Each arm of a folding drone turns by hand on a steel pin, ground to 4.97 mm. The arm's aluminium tongue is 12 mm thick, has a 7 mm hole for the bearing, and ends in a 5 mm radius round the pin's axis. It lies midway in a 14 mm slot. On the side of the slot's floor, a cable bore cuts the slot's walls away up to 1.6 mm from the pin's axis.

Two equal bearings, one from each side, should carry the tongue on the pin and keep it off the slot's walls. Together they must also drag with about 1 N m, so that a folded arm stays where it is left. In flight the locked arm pushes the tongue along the pin with up to 400 N. No lubricant, and some rain. We need 800 a year.

The bearing has to rub on purpose, evenly and without grease. Acetal does that on ground steel, and rain doesn't hurt it. I turn it from bar, drill it and part it off, and ream it once it sits in the tongue.

The bore is drawn at 4.96 mm as fitted, 0.01 mm under the pin. That squeeze makes the drag: it takes 0.5% of the wall, which presses with about 17 MPa. At a friction of 0.2 a new pair drags with 0.2 × 17 MPa × 182 mm² × 2.5 mm = 1.5 N m, which falls as the acetal relaxes. A bore 0.03 mm under the pin would press with about 50 MPa and drag with 4.5 N m. Pressing the bush in closes its bore by about 0.06 mm, but not to the hundredth, and each hundredth of squeeze is worth 1.5 N m. So I have to drill it to 4.9 mm, press both bushes in, and only then ream them together to 4.96 mm. The drag has to be confirmed on a sample hinge. The outside is 7.06 mm, a press fit in the tongue. At 5.8 mm long, two bushes leave 0.4 mm between them, so both can seat.

The flange fills the gap beside the tongue: 0.95 mm thick in 1 mm, so the arm can turn. Its 9.4 mm diameter stays inside the tongue's rounded end. The tongue backs a ring of 31 mm² of the flange, but only 19 mm² of that also has slot wall behind it. Under 400 N it sees 400 / 19 mm² = 21 MPa, a third of acetal's yield stress of about 65 MPa.

The part in CadQuery (millimetres):

```python
"""Hinge bush."""

import cadquery as cq

TIGHT = 0.03
PIN_D = 5
BUSH_D = 7
BUSH_FLANGE = 9.4
BUSH_SQUEEZE = 0.01  # the fitted bore is this much under the ground pin, for the drag
BUSH_OUT = BUSH_D + 2 * TIGHT
BUSH_IN = PIN_D - TIGHT - BUSH_SQUEEZE  # as fitted: drill to 4.9, press both bushes in, then ream them together to 4.96

flange = cq.Workplane("XY").circle(BUSH_FLANGE / 2).extrude(0.95)

result = (
    cq.Workplane("XY")
    .circle(BUSH_OUT / 2)
    .extrude(-5.8)
    .faces("<Z")
    .edges()
    .chamfer(0.3)
    .union(flange)
    .faces(">Z")
    .workplane(origin=(0, 0, 0))
    .hole(BUSH_IN)
)
```
